Design the shaft that carries and turns one drive wheel of a robotic mower, with 5 N·m peak torque and a 210 N radial shock at 172 mm. All positions are distances from the mower's middle. The gearbox's output is a 12 mm bore with one flat, 4.5 mm from the axis, between 107.5 and 119.5. Two 12 × 28 × 8 mm bearings sit at 122.5 to 130.5 and 148 to 156, and a seal for a 15 mm land at 156.5 to 161.5. A 1.5 mm shim ends at 164, where a plastic coupling with two flats 9.2 mm apart begins; its mouth is round for the first 1 mm, narrowing from 13 to 12.2 mm across, and it ends at 175. The wheel's outer clamping face is at 178, followed by a 2 mm washer and an M8 lock nut 9.2 mm high. The outer end is exposed to rain and fertiliser; 100,000 are needed a year.

Stainless 303 resists the wet and turns freely. The shaft is 82 mm long and 12 mm across, turned in two chuckings, with the flats milled afterwards.

A 15 mm collar from 156 to 162.5 does three jobs: it stops the outer bearing, gives the seal its land and backs the shim. An E-clip in a groove beside the inner bearing keeps the shaft from pulling out. That groove is 8 mm across at its bottom and carries the full torque: 5000 / 100.5 = 50 MPa in shear. At the outer bearing the radial shock bends the shaft at 210 × 20 / 170, about 25 MPa.

The 12 mm section ends at 174, 1 mm inside the coupling. The nut therefore always clamps the plastic and never the shoulder, even after some creep. A 2 mm relief lets the M8 thread start cleanly.

The part in CadQuery (millimetres):

```python
"""Wheel shaft. z is the distance from the mower's middle."""

import cadquery as cq

WHEEL_X = 151
HUB_SEAT, HUB_TOP = 13, 24                  # the coupling's two ends, from the wheel's inner face at WHEEL_X
OUTER_BEARING_X = 148
SHAFT_D, SHAFT_FLAT, COLLAR_D, SEAT_BREAK = 12, 4.5, 15, 0.3
THRUST_SHIM = (12.1, 24, 1.5)
SHAFT_X0, SHAFT_X1, THREAD_X = 108, 190, WHEEL_X + HUB_TOP - 1  # the shoulder stays inside the coupling
SHAFT_FLATS = [(SHAFT_X0, 120), (WHEEL_X + HUB_SEAT + 0.5, THREAD_X)]
COLLAR_X, SHAFT_CHAMFER, THREAD_D, RELIEF = (OUTER_BEARING_X + 8, WHEEL_X + HUB_SEAT - THRUST_SHIM[2]), 0.8, 8, (6.2, 2)
GROOVE_X, GROOVE_D, GROOVE_W = 122.45, 8, 1.3  # for an E-clip DIN 6799


def box(x0, x1, y0, y1, z0, z1):
    return cq.Workplane("XY", origin=(x0, y0, z0)).box(x1 - x0, y1 - y0, z1 - z0, centered=False)


r, (collar, seat), c, tip = SHAFT_D / 2, COLLAR_X, SHAFT_CHAMFER, THREAD_D / 2
groove = [(r, GROOVE_X - GROOVE_W), (GROOVE_D / 2, GROOVE_X - GROOVE_W), (GROOVE_D / 2, GROOVE_X), (r, GROOVE_X)]
relief = [(RELIEF[0] / 2, THREAD_X), (RELIEF[0] / 2, THREAD_X + RELIEF[1]), (tip, THREAD_X + RELIEF[1])]
gearbox_flat, driver_flat = (box(-r, r, SHAFT_FLAT, r + 1, z0, z1) for z0, z1 in SHAFT_FLATS)

shaft = (
    cq.Workplane("XZ")
    .polyline([
        (0, SHAFT_X0), (r - c, SHAFT_X0), (r, SHAFT_X0 + c), *groove,
        (r, collar), (COLLAR_D / 2, collar), (COLLAR_D / 2, seat - c), (COLLAR_D / 2 - c, seat),
        (r, seat), (r, THREAD_X - SEAT_BREAK), (r - SEAT_BREAK, THREAD_X), *relief,
        (tip, SHAFT_X1 - c), (tip - c, SHAFT_X1), (0, SHAFT_X1),
    ])
    .close()
    .revolve(360, (0, 0, 0), (0, 1, 0))
    .cut(gearbox_flat)
    .cut(driver_flat)
    .cut(driver_flat.rotate((0, 0, 0), (0, 0, 1), 180))
)

result = shaft
```
